A thin receiver antenna, 1 mm in diameter, must be kept clear of a drone's front right propeller by a guide at the top of a 5.5 mm post. From the centre of the post's top face the antenna runs forward through a point 6 mm outboard, 7 mm behind and 1 mm up, and rises to its tip 7 mm outboard, 15 mm ahead and 8.5 mm up; the propeller's 65 mm radius disc is centred 70 mm outboard and 26 mm ahead, its blades turning from 4 mm below to 2 mm above that face. The deck on the post ends there in a 3 mm thick ear of 3.7 mm radius, a 2 mm upright plate stands behind with its front edge 5 mm from the post's centre and its middle 1 mm inboard, and a lens needs everything beyond 5.5 mm inboard; 300 a year.

If this guide turned on its post, the antenna could swing into the blades, so its shape has to lock it. A lip 1.5 mm high rises round the deck's ear with 0.2 mm of clearance, and a notch fits round the upright plate behind. Neither needs a screw.

The body is a 4.2 mm high collar, 11.4 mm across, that tapers toward a small eye. Its 1.6 mm hole lets the 1 mm antenna slide through without a kink. But a level hole does not hold the antenna up: lying straight in it, the antenna is 64 mm from the propeller's axis and enters the 65 mm disc 22 mm ahead of the eye, at the blades' height. So eye and hole tilt 25° up toward the front, which lifts the antenna by at least 6 mm there, even with the hole's play. The eye's outer end stays more than 4 mm from the propeller's disc. The inboard side is cut flat 5 mm from the post's centre, for the lens.

It is printed in PA12 powder, which forms lip, notch and eye in one piece without a tool. The bore is reamed to 5.45 mm over a 3 mm ring, so it grips the post while the decks are being closed.

CAD program (FreeCAD, mm):

```python
"""Whip guide, in its place on the drone: +x is outboard, +y forward and +z up, and the centre of the post's top face is at (13, 57, 38.5)."""

import math
import FreeCAD as App
import Part
from FreeCAD import Vector

ARM_T, DECK_T, TOP_T, CAMERA_PLATE_T = 5, 2.5, 3, 2
ARM_Z = 11
MID_Z = ARM_Z + ARM_T
DECK_Z = MID_Z + DECK_T
SHORT_POST = 20
TOP_Z = DECK_Z + SHORT_POST
LONG_POST = TOP_Z - ARM_Z
POST_D = 5.5
POST_X, POST_Y = 24.6, 22
NOSE_POST_X, NOSE_POST_Y = 13, 57
LEAD_IN = 0.3
TAB_X = 12
TAIL = [(0, -64.6, 1.3), (6.3, -65.3, -3.6), (12.5, -54.4, 2.5)]
TOP_EDGE = [*TAIL, (21.3, -39.5, -5), (POST_X, -POST_Y, 5), (26.5, -7, -8), (23.5, 11, -5), (POST_X, POST_Y, 4.7), (24.6, 33, -6),
            (NOSE_POST_X, NOSE_POST_Y, 3.7), (4.3, 53, -5), (0, 44.5, -1.5)]
CAMERA_PLATE_Y = (33, 52)
FIT = 0.2
GRIP, REAM_STOCK = 0.05, 0.05  # bores that grip are drawn as printed, and then cut this much larger
GRIP_L, GRIP_AT = 3, 2.2  # a reamed ring in each collar grips its standoff, this far from the end
GUIDE_D, GUIDE_H, GUIDE_LIP, GUIDE_EYE_AT, GUIDE_EYE_D, GUIDE_HOLE = 11.4, 4.2, 1.5, (19, 50, 39.5), 3.6, 1.6
GUIDE_TILT = 25  # eye and hole rise toward the front, so that the antenna passes over the blades
BARREL_D = 15


def both(x, y):
    return [(x, y), (-x, y)]


def polar(r, angle):
    return r * math.cos(math.radians(angle)), r * math.sin(math.radians(angle))


NOSE_POSTS = both(NOSE_POST_X, NOSE_POST_Y)


def about_y(half):
    """A whole outline from its right half."""
    return half + [(-x, y, r) for x, y, r in reversed(half) if x]


def belt_arcs(circles, grow=0):
    """The arcs (centre, radius, first angle, sweep) of a belt round the circles, moved outward by grow; straights join them."""
    headings = [math.atan2(b[1] - a[1], b[0] - a[0]) - math.asin((b[2] - a[2]) / math.dist(a[:2], b[:2])) for a, b in zip(circles, circles[1:] + circles[:1])]
    arcs = []
    for k, (x, y, r) in enumerate(circles):
        side = math.copysign(1, r)
        sweep = side * (side * (headings[k] - headings[k - 1]) % math.tau)
        arcs.append(((x, y), abs(r) + side * grow, math.degrees(headings[k - 1]) - side * 90, math.degrees(sweep)))
    return arcs


def belt(circles, z, grow=0):
    """The face inside such a belt, at height z."""
    spots = [[Vector(*centre, z) + Vector(*polar(r, first + part * sweep), 0) for part in (0, 0.5, 1)] for centre, r, first, sweep in belt_arcs(circles, grow)]
    edges = []
    for arc, following in zip(spots, spots[1:] + spots[:1]):
        edges += [Part.Arc(*arc).toShape(), Part.LineSegment(arc[2], following[0]).toShape()]
    return Part.Face(Part.Wire(edges))


def turned(profile):
    """The round piece with the half section (r, z)."""
    points = [Vector(r, 0, z) for r, z in profile]
    half = Part.Face(Part.makePolygon(points + points[:1]))
    return half.revolve(Vector(0, 0, 0), Vector(0, 0, 1), 360)


def post_bore():
    """What a collar leaves free for its standoff, round the middle of its gripping ring."""
    clear, grip = POST_D / 2 + FIT, (POST_D - GRIP - REAM_STOCK) / 2
    half = [(grip, GRIP_L / 2), (clear, GRIP_L / 2 + LEAD_IN), (clear, LONG_POST), (0, LONG_POST)]
    return turned([(r, -z) for r, z in reversed(half)] + half)


x, y, z = GUIDE_EYE_AT
eye_axis = Vector(0, *polar(1, GUIDE_TILT))


def eye_cylinder(radius, length):
    """A cylinder along the eye's axis, centred on the eye."""
    return Part.makeCylinder(radius, length, Vector(x, y, z) - eye_axis * (length / 2), eye_axis)


outline = belt([(NOSE_POST_X, NOSE_POST_Y, GUIDE_D / 2), (x, y, GUIDE_EYE_D / 2)], TOP_Z - GUIDE_H)
guide = outline.extrude(Vector(0, 0, GUIDE_H + GUIDE_LIP))
guide = guide.fuse(eye_cylinder(GUIDE_EYE_D / 2 + 0.2, 4)).removeSplitter()

# the top plate's ear lies in it
guide = guide.cut(belt(about_y(TOP_EDGE), TOP_Z, FIT).extrude(Vector(0, 0, TOP_T + 1)))

tab_w = CAMERA_PLATE_T + 2 * FIT
guide = guide.cut(Part.makeBox(tab_w, GUIDE_D, GUIDE_D,
                               Vector(TAB_X - tab_w / 2, CAMERA_PLATE_Y[1] + FIT - GUIDE_D, TOP_Z - GUIDE_D / 2)))

# only what lies outboard of the barrel stays
guide = guide.common(Part.makeBox(50, 50, 50, Vector(BARREL_D / 2 + 0.5, 30, 20)))

guide = guide.cut(eye_cylinder(GUIDE_HOLE / 2, 4 * GUIDE_D))
guide = guide.cut(post_bore().translated(Vector(*NOSE_POSTS[0], TOP_Z - GRIP_AT)))

result = guide.removeSplitter()
Part.show(result)
```
